We're building our own small brushless motor from a bought stator and rotor, and it needs a housing. Take the mounting face as zero and measure down from it.

The face sits against a servo deck, in a 16.7 bore with a 7.00 pilot hole 1.1 deep above. Two M1.6 screws come down through the deck, opposite each other at radius 5.4, and reach 2 mm in. A 1 mm dowel at radius 6.8, 45 degrees from one of them, lines everything up. The stator is 15.47 across and 8 long, its top at 3.9; its coils rise to 2.5. A 5 x 2 bearing lies from 0 to 2, and a 3.48 pinion must pass up through it all. An end cap with a 15.55 spigot closes the bottom at 15.5. Peak torque is 0.034 N m.

Space across decides this part: 15.47 of stator inside a 16.7 bore. A can 16.5 outside and 15.5 inside leaves a 0.5 mm wall, so I turn it from free-cutting steel. Steel also expands much like the iron stator bonded into it. A 3 µm nickel coat keeps rust off.

The bore steps down to 14.8 at 3.9 below the face, and the stator goes in from below until it meets that shoulder. The front is 2 mm thick, which gives the M1.6 screws nearly six turns of thread and seats the bearing over 1.8 mm of its width.

A 6.98 nose, 0.9 high, centres the motor in the deck. Its 4.2 hole passes the pinion with 0.36 a side, yet leaves a 0.4 lip that stops the bearing. The dowel gets a 1.1 hole. The plain bore at the open end grips the cap with 0.05 interference.

The part in build123d (millimetres):

```python
"""Motor can. z = 0 is its open end; the mounting face, the brief's zero, lies at z = 15.5."""

import math
from build123d import *

def polar(r, degrees):
    return r * math.cos(math.radians(degrees)), r * math.sin(math.radians(degrees))


SMALL_SCREW_D = 1.6
LEAD_IN = 0.2
PRESS = 0.02  # taken off the nose's diameter, as play in the deck's pilot hole
CAN_D, CAN_BORE_D, CAN_Z, CAN_TOP_Z, CAN_FRONT = 16.5, 15.5, 6.8, 22.3, 2
CAN_STEP_D = 14.8
NOSE_D = 7
NOSE_H = 0.9
NOSE_HOLE_D = 4.2
MOTOR_SCREW_R = 5.4
MOTOR_SCREW_ANGLE = 135
MOTOR_SCREWS = [polar(MOTOR_SCREW_R, MOTOR_SCREW_ANGLE + turn) for turn in (0, 180)]
MOTOR_BEARING_D = 5
STACK_Z = 10.4
STACK_H = 8
DOWEL_X = -6.8
DOWEL_HOLE_D = 1.1


def half_section(*points):
    """Half of a turned piece, as (diameter, z) corners."""
    with BuildSketch(Plane.XZ, mode=Mode.PRIVATE) as section:
        with BuildLine():
            Polyline([(d / 2, z) for d, z in points], close=True)
        make_face()
    return section.sketch


c, top, step = LEAD_IN, CAN_TOP_Z - CAN_Z, STACK_Z + STACK_H - CAN_Z
nose, pilot = top + NOSE_H, NOSE_D - PRESS
with BuildPart() as can:
    revolve(half_section(
        (CAN_BORE_D + 2 * c, 0), (CAN_D, 0), (CAN_D, top - c), (CAN_D - 2 * c, top), (pilot, top), (pilot, nose - c), (pilot - 2 * c, nose),
        (NOSE_HOLE_D, nose), (NOSE_HOLE_D, top), (MOTOR_BEARING_D, top), (MOTOR_BEARING_D, top - CAN_FRONT + c), (MOTOR_BEARING_D + 2 * c, top - CAN_FRONT),
        (CAN_STEP_D, top - CAN_FRONT), (CAN_STEP_D, step), (CAN_BORE_D, step), (CAN_BORE_D, c)), Axis.Z)
    with Locations(*[(x, y, top) for x, y in MOTOR_SCREWS]):
        Hole(SMALL_SCREW_D / 2, CAN_FRONT)
    with Locations((DOWEL_X, 0, top)):
        Hole(DOWEL_HOLE_D / 2, CAN_FRONT)

result = can.part
```
